Two fingers of our prosthetic hand have an aluminium first link that is open at the back. Your cap closes it, so that the finger looks whole and sleeves do not catch.

Datum: the knuckle axis, with z along the finger and y toward its back. The link is a channel 10 mm wide inside and 14 outside, with 1 mm rounded outer edges. Its back edges lie at y = 5.8. The next joint's axis is at z = 33. A fixed stop stands behind the link up to z = 8 when the finger is open. In the channel a coupling rod swings as the finger curls; its back edge reaches about y = 4.4 at z = 9, but only y = 2.3 at z = 14.

The cap carries no working load, only knocks. It need not come off again. 400 a year.

With only knocks to take, the cap can be light and cheap. I print it in PA12, smooth it and paint it black; a mould would not pay at 400 a year.

It runs from z = 9 to 33, which leaves 1 mm to the stop. Its flat underside is 12 mm wide, so it ends where the link's 1 mm rounded edges begin. The sides are 0.8 mm high and the back is crowned to 2 mm in the middle, with 0.7 mm radii on the crown's end edges so that cloth slides over.

A tongue underneath, 9.8 mm wide and 1.6 mm deep, drops into the channel with 0.1 mm each side. It centres the cap while the adhesive sets and takes sideways knocks. The tongue starts only at z = 14, since nearer the knuckle the rod would touch it.

CAD program (CadQuery, mm):

```python
"""Short back cap."""

import cadquery as cq

PROXIMAL = {"long": 40, "short": 33}  # knuckle to middle joint
FINGER_W = 14
CHANNEL_W = 10
CHEEK_R = 5.8
EDGE_R = 1
CAP_FROM, CAP_CROWN = 9, 2

size = "short"

half, length = FINGER_W / 2 - EDGE_R, PROXIMAL[size]
cap = (
    cq.Workplane("XY", origin=(0, 0, CAP_FROM))
    .moveTo(-half, CHEEK_R + 0.8)
    .lineTo(-half, CHEEK_R)
    .lineTo(half, CHEEK_R)
    .lineTo(half, CHEEK_R + 0.8)
    .threePointArc((0, CHEEK_R + CAP_CROWN), (-half, CHEEK_R + 0.8))
    .close()
    .extrude(length - CAP_FROM)
    .edges("%CIRCLE")
    .fillet(0.7)
)
rib = cq.Workplane("XY", origin=(0, CHEEK_R - 1.6, CAP_FROM + 5)).box(
    CHANNEL_W - 0.2, 1.6, length - 2 * CAP_FROM - 5, centered=(True, False, False)
)

result = cap.union(rib)
```
